When a robot backs into its charging dock, two level metal strips on its tail touch the dock's sprung fingers. This part is one of those strips.

- It carries 5 A at 29.2 V, and meets the fingers thousands of times, often a little off centre.
- It sits in a plastic block, in a pocket 80.4 mm long, 9.4 mm wide and 6 mm deep with round ends.
- It must stand 5 to 8 mm out of the block.
- M3 screws come through the pocket's floor at its middle and 28 mm to each side. Two reach 6 mm into the part; the third, at one end, reaches 4.2 mm and clamps a brass sleeve, 6 mm across, against the part's back. The sleeve brings the current.
- The front must stay free of screws and holes.
- Worst push: 290 N, if the robot drives on against the dock.
- Hands and disinfectant touch it.
- 600 a year.

Current, wear and a clean face point to a solid metal bar. Brass C360 conducts well, machines quickly and holds small threads. Nickel plating keeps the face from tarnishing under disinfectant.

The bar is 80 × 9 mm with round ends, 0.2 mm clear of the pocket all round. Its height is 12 mm: 6 mm sit in the pocket and 6 mm stand out. A 1 mm chamfer round the front leads the fingers on when the robot arrives off centre.

Three blind M3 holes enter from the back, at the middle and 28 mm to each side. Their threads are 7 mm deep, more than the longest screw needs. With the drill's run-out and point each hole ends about 9.3 mm deep, so some 2.7 mm of brass is left under an unbroken face.

Two millings do it: first face, outline and chamfer, then the back with its threads. The 290 N push goes straight into the pocket's floor, not into the screws.

The part in OpenSCAD (millimetres):

```openscad
// Dock contact.

$fn = 96;
eps = 0.01;

PITCH = [[3, 0.5], [4, 0.7], [5, 0.8], [6, 1], [8, 1.25]];
TAP_DRILL = [[3, 2.5], [4, 3.3], [5, 4.2], [6, 5], [8, 6.8]];
CONTACT = [80, 9, 12];
CONTACT_HOLES = [[-28, 0], [0, 0], [28, 0]];
CONTACT_TAP = 7;
CONTACT_EDGE = 1;

function drilled_depth(d, depth) = depth + 3 * lookup(d, PITCH);

// The room of a blind tapped hole that goes down from z = 0, with its chamfer and the drill's point.
module tapped(d, depth) {
    core = lookup(d, TAP_DRILL) / 2;
    deep = drilled_depth(d, depth);
    rotate_extrude()
        polygon([
            [0, eps],
            [0, -deep - core / tan(59)],
            [core, -deep],
            [core, -depth],
            [d / 2, -depth],
            [d / 2, -0.3],
            [d / 2 + 0.3, 0],
            [d / 2 + 0.3, eps]
        ]);
}

module contact() {
    r = CONTACT[1] / 2;
    difference() {
        hull()
            for (side = [-1, 1])
                translate([side * (CONTACT[0] / 2 - r), 0, 0]) {
                    cylinder(r = r, h = CONTACT[2] - CONTACT_EDGE);
                    cylinder(r = r - CONTACT_EDGE, h = CONTACT[2]);
                }
        for (p = CONTACT_HOLES)
            translate([p[0], p[1], 0])
                rotate([180, 0, 0])
                    tapped(3, CONTACT_TAP);
    }
}

contact();
```
